Visitors' side of the barrier gets a small control box, hung by its back lid. You're designing the box body; the lid is separate. Datum is the middle of the lid's inner face, z toward the operator.

On the front sit a stop button (22 mm hole, 44 mm deep from the panel's outer face, 40 mm knob) and a start button (16 mm hole, 26 mm deep). On the top side sit a supply jack (8 mm hole, 13 mm deep) and a fuse holder (12 mm hole, 26 mm deep). An M16 cable gland leaves at the bottom. All are held by panel nuts.

The lid carries a relay, 28 mm square and 36 mm high with its blades, centred at (36, -20). Four 2.9 x 9.5 tapping screws hold the lid, at x ±59 and y ±34, gripping 2.4 mm of it. Indoors, pressed by hand, five a year.

At five a year a mould is out of the question, so the body is printed in PA12 powder as one open shell, 130 x 80 mm with 2.5 mm walls, and dyed black.

Its depth of 76 mm comes from what stands behind the panel. The start button partly overlaps the relay, and 76 - 26 - 36 leaves 14 mm for the relay's plugs. The stop button leaves 32 mm behind it for its wires. The two buttons are 80 mm apart, so a hand that hits the 40 mm stop knob does not catch the start button.

Each panel hole is 0.3 mm over its part's nominal size, since printed holes vary. Four round bosses of 9 mm in the corners take the lid's screws in 2.3 mm pilots, 9.5 mm deep. Rounded corners and a 4 mm radius round the front leave no sharp edge at the barrier.

CAD program (CadQuery, mm):

```python
"""Switch box."""

import cadquery as cq

GLAND_M = 16
BOX_W = 130
BOX_D = 80
BOX_H = 76
BOX_R = 8
BOX_WALL = 2.5
BOX_SCREW_IN, BOX_SCREW_L, BOX_BOSS_D = 6, 9.5, 9
STOP_X, START_X, JACK_X, FUSE_X, PANEL_Z, BOX_GLAND_X, BOX_GLAND_Z = -38, 42, 38, 4, 34, -16, 16
STOP_BODY_D = 22
START_BODY_D = 16
TAPPING = {2.2: (4.2, 1.8, 1.7, 2.4), 2.9: (5.5, 2.4, 2.3, 3.2), 3.5: (6.6, 2.9, 2.8, 3.8)}  # head, its height, pilot, clearance
BOX_CORNERS = [(x * (BOX_W / 2 - BOX_SCREW_IN), y * (BOX_D / 2 - BOX_SCREW_IN)) for x in (-1, 1) for y in (-1, 1)]

cavity = (
    cq.Workplane("XY")
    .rect(BOX_W - 2 * BOX_WALL, BOX_D - 2 * BOX_WALL)
    .extrude(BOX_H - BOX_WALL)
    .edges("|Z")
    .fillet(BOX_R - BOX_WALL)
)
bosses = cq.Workplane("XY").pushPoints(BOX_CORNERS).circle(BOX_BOSS_D / 2).extrude(BOX_SCREW_L + 2)
pilots = cq.Workplane("XY").pushPoints(BOX_CORNERS).circle(TAPPING[2.9][2] / 2).extrude(BOX_SCREW_L)

top_holes = (
    cq.Workplane("XY", origin=(0, 0, BOX_H))
    .moveTo(STOP_X, 0)
    .circle(STOP_BODY_D / 2 + 0.15)
    .moveTo(START_X, 0)
    .circle(START_BODY_D / 2 + 0.15)
    .extrude(-BOX_WALL)
)
panel_holes = (
    cq.Workplane("XZ", origin=(0, BOX_D / 2, 0))
    .moveTo(JACK_X, PANEL_Z)
    .circle(8 / 2 + 0.15)
    .moveTo(FUSE_X, PANEL_Z)
    .circle(12 / 2 + 0.15)
    .extrude(BOX_WALL)
)
gland_hole = (
    cq.Workplane("XZ", origin=(0, -BOX_D / 2, 0))
    .moveTo(BOX_GLAND_X, BOX_GLAND_Z)
    .circle(GLAND_M / 2 + 0.15)
    .extrude(-BOX_WALL)
)

result = (
    cq.Workplane("XY")
    .rect(BOX_W, BOX_D)
    .extrude(BOX_H)
    .edges("|Z")
    .fillet(BOX_R)
    .faces(">Z")
    .edges()
    .fillet(4)
    .cut(cavity)
    .union(bosses)
    .cut(pilots)
    .cut(top_holes)
    .cut(panel_holes)
    .cut(gland_hole)
)
```
